The plate closes the output carrier of a hollow gearhead and supports the motor ends of three crankshafts. Heights z run toward the motor.
- Carrier posts: centred at 30°, 150° and 270°, faces at z 53; two M10 each on 57.5 mm radius, 19° either side of centre; one 8 mm dowel on 63 mm radius.
- Main bearing: 165 mm bore, z 53 to 68, then a 2 mm preload spacer.
- Cranks: 60 mm radius at 90°, 210° and 330°; cups 35 mm outside, z 55.75 to 65.75, each adjusted with the plate mounted, by a 2 mm shim and a 35 × 1.5 bore circlip.
- Centre gear's bearing: 78 mm outside, z 67 to 77.
- Gears turn above z 77.5.
- 9.4 kN on the main bearing; half of a 2,450 N m stop through the cranks.
- Must come off for repair.
- 1,000 a year.

Everything here has to line up with the carrier, so the plate is cast in steel, turned and drilled, then bolted to its own carrier for finishing. The dowel holes are reamed through both pieces. The bearing and cup seats are finished in that state, and the pair stays together.

The three cup seats run right through. That lets them be bored in line with the carrier's, and lets each crank be shimmed from outside with the plate in place. A groove at z 67.65 holds the circlip over the shim. About 5 mm of steel remains between a cup and the main bearing's seat.

The plate is 24 mm thick. A 173 mm flange from z 70 backs the spacer, which presses on the bearing's inner ring. The bolt heads sink 11 mm, below the gears. A threaded M6 hole over each post jacks the plate off its dowels.

The part in FreeCAD (millimetres):

```python
"""End plate. The cup seats run through, so that they are bored in line with the carrier's, and the cranks are shimmed with the plate on."""

from math import cos, hypot, radians, sin

import FreeCAD as App
import Part
from FreeCAD import Vector

CRANK_MODULE, CENTRE_TEETH, CRANK_TEETH = 1.25, 60, 36
CRANK_R = CRANK_MODULE * (CENTRE_TEETH + CRANK_TEETH) / 2
CRANK_ANGLES = (90, 210, 330)
POST_ANGLES = tuple(a - 60 for a in CRANK_ANGLES)
LEAD, BREAK = 0.5, 0.3  # lead-in chamfer, broken edge
TIGHT = 0.02
CUP_GRIP = 0.02
CLEAR = {4: 4.5, 5: 5.5, 6: 6.6, 8: 9, 10: 11}
MAIN_BEARING = (165, 190, 15)  # angular contact, 40 degrees; a reducer bearing made to order, outside the ISO series: run-out to class P5 of ISO 492, widths 0/-0.05
CRANK_BEARING = (15, 35, 11.75)  # ISO 355 30202
NEEDLE_CAGE = (20, 26, 12)  # DIN 5405 K20x26x12
THRUST_WASHER = (15, 28, 1)  # AS1528
LOWER_BEARING = (60, 78, 10)  # 6812
CUP_CLIP = (30.2, 37, 1.5)  # DIN 472 35, groove 37 x 1.6
CLIP_PLAY = 0.1
OUTER_MAIN_Z = 14
RING_Z0 = OUTER_MAIN_Z + MAIN_BEARING[2]
RING_W = 2 * NEEDLE_CAGE[2]
RING_Z1 = RING_Z0 + RING_W
SPACER_Z = RING_Z1 + MAIN_BEARING[2]
PLATE_Z1 = 77
SHIM_Z = RING_Z1 + THRUST_WASHER[2] + CRANK_BEARING[2]
LOWER_BEARING_Z = PLATE_Z1 - LOWER_BEARING[2]
POST_BOLT_R = 57.5
POST_BOLT_STEP = 19
POST_BOLT_ANGLES = tuple(a + k * POST_BOLT_STEP for a in POST_ANGLES for k in (-1, 1))
POST_HEAD_D, POST_HEAD_DEPTH = 17.5, 11
POST_DOWEL_R = 63
POST_DOWEL_D = 8
PLATE_JACK_R = 50  # M6 over each post, to lift the plate off its dowels
PLATE_FLANGE_D, PLATE_BORE_D = 173, 73
SPACER_T = 2
SHIM_T = 2


def polar(r, angle, z):
    return Vector(r * cos(radians(angle)), r * sin(radians(angle)), z)


def ring_of(r, angles, z):
    return [polar(r, a, z) for a in angles]


def chamfered(corners):
    """The corners of a section as plain points, each chamfer as two."""
    points = []
    for k, (r, z, *size) in enumerate(corners):
        if not size:
            points.append((r, z))
            continue
        for r1, z1, *_ in (corners[k - 1], corners[(k + 1) % len(corners)]):
            share = size[0] / hypot(r1 - r, z1 - z)
            points.append((r + (r1 - r) * share, z + (z1 - z) * share))
    return points


def half_section(corners):
    """The section to revolve about z."""
    points = [Vector(r, 0, z) for r, z in chamfered(corners)]
    return Part.Face(Part.makePolygon(points + points[:1]))


def revolved(corners):
    return half_section(corners).revolve(Vector(0, 0, 0), Vector(0, 0, 1), 360)


def hole(steps):
    """The room of a stepped hole that goes down from z = 0, from its corners."""
    return revolved([(0, steps[0][1]), *steps, (0, steps[-1][1])])


def mouth(d, lead=LEAD):
    return [(d / 2 + lead, 0), (d / 2, -lead)]


def copies(shape, points):
    return [shape.translated(p) for p in points]


MAIN_SEAT_R, CUP_SEAT_D = (MAIN_BEARING[0] + TIGHT) / 2, CRANK_BEARING[1] - CUP_GRIP
PLATE_SHOULDER_Z, LOWER_SEAT_R = SPACER_Z + SPACER_T, LOWER_BEARING[1] / 2
CUP_CLIP_Z = SHIM_Z + SHIM_T
CUP_GROOVE_Z, CUP_GROOVE_W = CUP_CLIP_Z - CLIP_PLAY, CUP_CLIP[2] + CLIP_PLAY
PLATE_OUTSIDE = [(MAIN_SEAT_R, RING_Z1, LEAD), (MAIN_SEAT_R, PLATE_SHOULDER_Z), (PLATE_FLANGE_D / 2, PLATE_SHOULDER_Z, BREAK), (PLATE_FLANGE_D / 2, PLATE_Z1, 1)]
PLATE_INSIDE = [(PLATE_BORE_D / 2, RING_Z1, LEAD), (PLATE_BORE_D / 2, LOWER_BEARING_Z), (LOWER_SEAT_R, LOWER_BEARING_Z), (LOWER_SEAT_R, PLATE_Z1, LEAD)]

thickness = PLATE_Z1 - RING_Z1
plate = revolved(PLATE_OUTSIDE + PLATE_INSIDE[::-1])

cup_seat = hole([*mouth(CUP_SEAT_D), (CUP_SEAT_D / 2, -thickness)])
plate = plate.cut(copies(cup_seat, ring_of(CRANK_R, CRANK_ANGLES, PLATE_Z1)))

cup_groove = Part.makeCylinder(CUP_CLIP[1] / 2, CUP_GROOVE_W)
plate = plate.cut(copies(cup_groove, ring_of(CRANK_R, CRANK_ANGLES, CUP_GROOVE_Z)))

dowel_hole = hole([*mouth(POST_DOWEL_D, BREAK), (POST_DOWEL_D / 2, -thickness)])
plate = plate.cut(copies(dowel_hole, ring_of(POST_DOWEL_R, POST_ANGLES, PLATE_Z1)))

jack_hole = Part.makeCylinder(6 / 2, thickness)
plate = plate.cut(copies(jack_hole, ring_of(PLATE_JACK_R, POST_ANGLES, RING_Z1)))

bolt_hole = hole([
    (POST_HEAD_D / 2, 0),
    (POST_HEAD_D / 2, -POST_HEAD_DEPTH),
    (CLEAR[10] / 2, -POST_HEAD_DEPTH),
    (CLEAR[10] / 2, -thickness),
])
plate = plate.cut(copies(bolt_hole, ring_of(POST_BOLT_R, POST_BOLT_ANGLES, PLATE_Z1)))

result = plate
Part.show(result)
```
